Two of these go on each gripper, one per finger, to bring a rubber facing up to the part. Measure from the finger's inner face, towards the part.

The finger is 3.5 mm thick there. It has a Ø6 recess, 1.2 mm deep, with a hole for an M3 × 8 screw whose head sits on the outside. That face stands 27.5 mm from the centre when open and 21.5 mm when closed. Parts are 34 to 38 mm wide, and must be free when open and gripped before the jaws reach their end.

The facing is a nitrile disc, Ø9 × 1 mm, glued on. The pad runs between two lips, the lower one 17 mm below its centre. It presses with 113 N, among oily parts. Fitters replace worn ones on the line. We need 400 a year.

The facing must reach between 4.5 mm (to grip a 34 mm part) and 8.5 mm (to free a 38 mm one) from the finger. A 5 mm pad plus 1 mm of rubber gives 6 mm, so the jaws open to 43 mm and close to 31.

The disc is Ø10, and its 0.5 mm chamfer leaves a flat that just fits the Ø9 facing. At 113 N the rubber sees 113 / 63.6 = 1.8 MPa. A Ø5.95 spigot, 1 mm long, centres the pad in its recess without touching the floor, so the shoulder seats flat.

The M3 thread runs right through, which is simple to tap. The screw ends 0.5 mm short of the front, so it cannot lift the rubber. That one screw holds the pad, and a worn one must come off again: the screw goes in with thread locker, and a plain round, oily disc could spin with it and give a fitter nothing to hold. So the disc has two flats, 8.95 mm across and along its full 5 mm, for a 9 mm spanner; they take only 0.025 mm off each side of the Ø9 face. The spanner comes in from beyond the finger's tip, and its head reaches about 11 mm below the pad's centre, clear of the lip at 17 mm.

Stainless steel 303 turns and taps easily from bar and needs no coating against oil or damp.

The part in build123d (millimetres):

```python
"""Grip pad."""

from typing import NamedTuple
from build123d import *

FRONT, REAR, RIGHT, LEFT, UP, DOWN = (0, 1, 0), (0, -1, 0), (1, 0, 0), (-1, 0, 0), (0, 0, 1), (0, 0, -1)
PITCH = {2: 0.4, 2.5: 0.45, 3: 0.5, 4: 0.7, 5: 0.8, 6: 1, 8: 1.25}  # ISO metric coarse
DRILL_POINT = 0.3  # length of a 118 degree point over its diameter
LEAD = 0.3  # lead-in chamfer of small fits


class Holes(NamedTuple):
    """Like holes in one face. kind: drill, tap, ream or flat (square bottom). way: out of the face."""
    kind: str
    d: float
    depth: float
    places: list
    way: tuple
    through: bool = False
    counterbore: tuple = None  # diameter, depth
    countersink: float = 0  # diameter at the face, 90 degrees
    core: float = 0  # depth of the core hole, where it goes on beyond the thread

    @property
    def drill_d(self):
        return {"tap": round(self.d - PITCH.get(self.d, 0), 2), "ream": round(self.d - 0.2, 1)}.get(self.kind, self.d)

    @property
    def drill_depth(self):
        beyond = {"tap": 1.6 * PITCH.get(self.d, 0), "ream": 0.6}.get(self.kind, 0)
        return self.core or self.depth + (0 if self.through else beyond)

    @property
    def mouth(self):
        return self.countersink or (self.d + 2 * LEAD if self.kind == "ream" else 0)


class Step(NamedTuple):
    """One diameter of a turned piece from y0 to y1, with 45 degree chamfers c0 and c1 at these ends."""
    d: float
    y0: float
    y1: float
    c0: float = 0
    c1: float = 0


PAD_SPIGOT_D, PAD_L = 6, 5
PAD = [Step(PAD_SPIGOT_D - 0.05, -1, 0, LEAD), Step(10, 0, PAD_L, 0, 0.5)]
PAD_TAP = Holes("tap", 3, PAD_L + 1, [(0, -1, 0)], REAR, through=True)
PAD_FLATS = 9 - 0.05  # across the two flats, so much under a 9 mm spanner


def contour(steps, inside=False):
    """The (diameter, y) corners of turned steps, with their chamfers."""
    grow, points = (2 if inside else -2), []
    for d, y0, y1, c0, c1 in steps:
        points += [(d + grow * c0, y0), (d, y0 + c0)] if c0 else [(d, y0)]
        points += [(d, y1 - c1), (d + grow * c1, y1)] if c1 else [(d, y1)]
    return points


def half_section(points):
    with BuildSketch(mode=Mode.PRIVATE) as sketch:
        Polygon(*[(d / 2, y) for d, y in points], align=None)
    return sketch.sketch


def turned(steps):
    """Adds a round body."""
    revolve(half_section([(0, steps[0].y0), *contour(steps), (0, steps[-1].y1)]), Axis.Y)


def facing(place, way):
    """The place of something whose own y points along way."""
    turn = {FRONT: (0, 0, 0), REAR: (0, 0, 180), RIGHT: (0, 0, -90), LEFT: (0, 0, 90), UP: (90, 0, 0), DOWN: (-90, 0, 0)}
    return Location(place, turn[way])


def drilled(*sets):
    """Takes out sets of holes."""
    for holes in sets:
        if holes.counterbore:
            wide, deep = holes.counterbore
            points = [(wide, 0), (wide, -deep), (holes.d, -deep)]
        else:
            points = [(holes.mouth, 0), (holes.d, (holes.d - holes.mouth) / 2)] if holes.mouth else [(holes.d, 0)]
        points.append((holes.d, -holes.depth))
        if holes.through or holes.kind == "flat":
            points.append((0, -holes.depth))
        else:
            if holes.drill_d < holes.d:
                points += [(holes.drill_d, -holes.depth), (holes.drill_d, -holes.drill_depth)]
            points.append((0, -holes.drill_depth - DRILL_POINT * holes.drill_d))
        tool = Solid.revolve(half_section([(0, 0), *points]).face(), 360, Axis.Y)
        with Locations(*[facing(place, holes.way) for place in holes.places]):
            add(tool, mode=Mode.SUBTRACT)


with BuildPart() as pad:
    turned(PAD)
    drilled(PAD_TAP)
    with Locations(*[(0, PAD_L / 2, side * (PAD_FLATS + 1) / 2) for side in (1, -1)]):
        Box(PAD[1].d, PAD_L + 2, 1, mode=Mode.SUBTRACT)  # a spanner holds the pad here while its screw is turned

result = pad.part
```
